Design the body that holds the motor of a robot joint and lines it up with its reducer. All depths are measured back from the joint's output face.

- Reducer: back face at 24 mm, 79.8 across, with a centring recess 62 × 1.5. Ten M3 positions on 73 mm. Eight screws run on into the arm; two must hold reducer and motor together on the bench. Its rotating parts end at 14 on the axis.
- Arm: bore 80, then a ledge at 29, then bore 64.
- Stator: 51.96 across, laminations from 31 to 45, windings from 28 to 48. It gives off heat.
- Front bearing: 15 × 24 × 5, from 20 to 25.
- End plate: seats at 51.5, spigot 51.96 × 2, three M2.5 screws on 58 mm from 60°.

The joint's 70 N·m peak passes through the screwed flange. 360 a year.

Bearing, stator and reducer must share one axis, so the housing is a turned cup in 6061-T6. Aluminium also leads the stator's heat into the arm.

The flange is 5 mm thick and fills the space from reducer to ledge. Eight clearance holes pass the arm's screws, and two M3 threads keep the module together on the bench. At 70 N·m each of the eight carries 70 / (0.0365 × 8) = 240 N, by friction. A 61.98 mm pilot, 1.2 mm high, centres the reducer with 0.02 mm of play. The barrel, 63.96 mm, centres the module in the arm, so the flange is only 79 mm and stays free.

The stator's bore is 52 mm, with 0.04 mm for adhesive. Only the laminations touch a 1 mm ledge; the windings stand 2 mm clear of the floor.

The bearing's seat reaches forward in a 28 mm boss to depth 18, 4 mm short of the reducer's moving parts, which shortens the module. The 6 mm barrel wall leaves about 1.7 mm either side of the M2.5 threads.

The part in FreeCAD (millimetres):

```python
"""Large motor housing. z = 0 is the joint's output face, and depths run back from it along -z."""

import math
import FreeCAD as App
import Part
from FreeCAD import Vector


class LARGE:  # size 17
    d = 80
    ring = 62
    fix_pcd = 73
    fix_screw = 3
    fix_count = 10
    brim = 24
    flange = 29
    barrel = 64
    stator = 52
    end = 50
    plate_pcd = 58
    winding = 3


BEARING_D = 24
GEAR_PILOT_H, GEAR_PILOT_PLAY = 1.2, 0.02  # centres the reducer on the motor
WINDING_ROOM, STACK_LEDGE = 1.5, 1  # air between the end windings and the end plate; the shoulder under the laminations
SLIP = 0.04
BEARING_SEAT = BEARING_D + 0.02
METRIC = {2.5: (0.45, 2.9), 3: (0.5, 3.4)}  # pitch, clearance hole


def ring(pcd, count, start=0):
    return [Vector(pcd / 2 * math.cos(a), pcd / 2 * math.sin(a), 0)
            for a in (math.radians(start + 360 * k / count) for k in range(count))]


def chamfered(profile):
    """The points of a profile whose corners may carry a chamfer as their third number."""
    out = []
    for before, here, after in zip(profile[-1:] + profile[:-1], profile, profile[1:] + profile[:1]):
        p = Vector(here[0], 0, here[1])
        if len(here) > 2:
            out += [p + (Vector(q[0], 0, q[1]) - p).normalize() * here[2] for q in (before, after)]
        else:
            out.append(p)
    return out


def round_body(profile):
    """A round piece, from the (radius, z) points of its half section."""
    points = chamfered(profile)
    face = Part.Face(Part.makePolygon(points + points[:1]))
    return face.revolve(Vector(0, 0, 0), Vector(0, 0, 1), 360)


def drilled(z, points, d, depth, tap=0, up=1):
    """The room that drills and taps take away."""
    core = (d - METRIC[d][0]) / 2 if tap else d / 2
    thread = [(d / 2, -tap), (core, -tap)] if tap else []
    tool = round_body([(0, 0), (d / 2, 0), *thread, (core, -depth), (0, -depth - 0.6 * core)])
    if up < 0:
        tool.rotate(Vector(0, 0, 0), Vector(1, 0, 0), 180)
    return [tool.translated(p + Vector(0, 0, z)) for p in points]


def fix_points(m):
    """The reducer's outer bolt circle: the screws that go on into the link, and the two that keep the module together."""
    points, half = ring(m.fix_pcd, m.fix_count), m.fix_count // 2
    return [p for k, p in enumerate(points) if k % half], points[::half]


def motor_housing(m):
    lip, pilot, step = BEARING_D / 2 - 1.5, (m.ring - GEAR_PILOT_PLAY) / 2, GEAR_PILOT_H - m.brim
    rim, stack = -m.end - WINDING_ROOM, -m.brim - 4 - m.winding
    profile = [
        (lip, 6 - m.brim),
        (14, 6 - m.brim, 0.5),
        (14, step),
        (pilot, step, 0.3),
        (pilot, -m.brim),
        (m.d / 2 - 0.5, -m.brim, 0.3),
        (m.d / 2 - 0.5, -m.flange, 0.5),
        ((m.barrel - SLIP) / 2, -m.flange),
        ((m.barrel - SLIP) / 2, rim, 0.5),
        (m.stator / 2, rim, 0.5),
        (m.stator / 2, stack),
        (m.stator / 2 - STACK_LEDGE, stack),
        (m.stator / 2 - STACK_LEDGE, -m.brim - 2),
        (BEARING_SEAT / 2, -m.brim - 2, 0.5),
        (BEARING_SEAT / 2, 4 - m.brim),
        (lip, 4 - m.brim),
    ]
    through, kept = fix_points(m)
    thick = m.flange - m.brim
    holes = drilled(-m.brim, through, METRIC[m.fix_screw][1], thick + 1)
    holes += drilled(-m.brim, kept, m.fix_screw, thick + 3, tap=thick + 1.5)
    # a smaller motor needs three more holes in its rim; this one has none
    holes += drilled(rim, ring(m.plate_pcd, 3, 60), 2.5, 9.5, tap=7.5, up=-1)
    return round_body(profile).cut(holes)


result = motor_housing(LARGE)
Part.show(result)
```
